A robot's hip drive needs 2,100 of these gears a year. Each takes power from the motor's sun gear and passes it to a planet shaft.

- Sun: 24 teeth, module 0.6, 25° pressure angle, profile shift +0.5, at 27 mm centre distance. The ratio needs 66 teeth on this gear.
- Planet shaft: ends in a hexagon 6.8 mm across flats and 5.5 mm long, behind a shoulder. It also carries a 12-tooth pinion, and the two gears must be in phase however they are put together.
- From the shoulder, a turning plate lies 0.3 mm ahead and a fixed wall 6.1 mm behind. The shaft can float 0.3 mm either way from there.
- Two identical gears run beside it, 46.8 mm between centres. The housing wall is 49.5 mm from the sun's axis.
- Peak load: 632 N at the teeth, 12.5 N m to the shaft.
- Greased; reverses at every stride. Low inertia helps.

The centre distance equals 0.6 × (24 + 66) / 2 = 27 mm, so the sun's shift of +0.5 calls for -0.5 here. The tip diameter is then 40.2 mm, which leaves 6.6 mm between neighbouring gears and 2.4 mm to the housing.

Load reverses at every stride on small teeth, so the gear is 16MnCr5, hobbed and case-hardened. It is 5.5 mm wide, as long as the hexagon, and sits 0.6 mm off the wall behind, or 0.3 mm when the shaft floats back. Floated forward, it just meets the plate; the faces are greased, and straight teeth do not push it there.

The bore is a broached hexagon, 6.77 mm across flats. It presses on with 0.03 mm of interference and carries the torque by shape. One sixth of a turn is 11 teeth here and 2 on the pinion, so all six positions are alike. To be in phase as well, the teeth must be hobbed at the angle to the hexagon that the program draws, the same on every gear.

Six 8.5 mm holes on a 12 mm radius remove about 15 g and leave 2.5 mm under the tooth roots.

The part in CadQuery (millimetres):

```python
"""Hip planet wheel, on its own axis. Z points behind; the shaft's shoulder is at Z = 32.3."""

import math
import cadquery as cq

PRESS = 0.03
LIP = 3
FIRST_STAGE_TEETH = 90
PRESSURE_ANGLE = 25

roller_width = 8
needle_width = 8
hexagon = 6.8
pinion_room = 12
sun_module = 0.6
wheel_face = 5.5
gap = 0.3

roller_end = LIP + roller_width
flange_end = roller_end + 1
plate_z = flange_end + pinion_room
plate_end = plate_z + needle_width
wheel_z = plate_end + gap

sun_teeth = 24  # 16.1 : 1
shift = 0.5
wheel_teeth = FIRST_STAGE_TEETH - sun_teeth


def polar(r, angle):
    return r * math.cos(math.radians(angle)), r * math.sin(math.radians(angle))


def backlash(module):
    """Taken off every tooth; it also covers what the quench distorts, as the teeth are not ground"""
    return round(max(0.06 * module, 0.04), 3)


def tooth_flank(module, teeth, shift):
    """Radius and half angle from root to tip of an involute tooth."""
    pressure, pitch_r = math.radians(PRESSURE_ANGLE), module * teeth / 2
    base, involute = pitch_r * math.cos(pressure), lambda a: math.tan(a) - a
    root, tip = (pitch_r + module * (shift + k) for k in (-1.25, 1))
    thickness = module * (math.pi / 2 + 2 * shift * math.tan(pressure)) - backlash(module)
    radii = [root, root + 0.45 * (tip - root), tip]
    return [(r, math.degrees(thickness / 2 / pitch_r + involute(pressure) - involute(math.acos(base / r)))) for r in radii]


def gear(module, teeth, shift, z=0):
    flank, step = tooth_flank(module, teeth, shift), 360 / teeth
    outline = cq.Workplane("XY", origin=(0, 0, z))
    for k in range(teeth):
        rising, falling = ([polar(r, k * step + way * half) for r, half in flank] for way in (-1, 1))
        outline = outline.lineTo(*rising[0]) if k else outline.moveTo(*rising[0])
        outline = (
            outline.threePointArc(rising[1], rising[2])
            .lineTo(*falling[2])
            .threePointArc(falling[1], falling[0])
        )
    return outline.close()


root = sun_module * (wheel_teeth / 2 - 1.25 - shift)

result = (
    gear(sun_module, wheel_teeth, -shift, wheel_z)
    .extrude(wheel_face)
    .moveTo(0, 0)
    .polygon(6, (hexagon - PRESS) / math.cos(math.radians(30)))
    .cutBlind(wheel_face)
    .polarArray(round(0.62 * root), 0, 360, 6)
    .circle(8.5 / 2)
    .cutBlind(wheel_face)
)
```
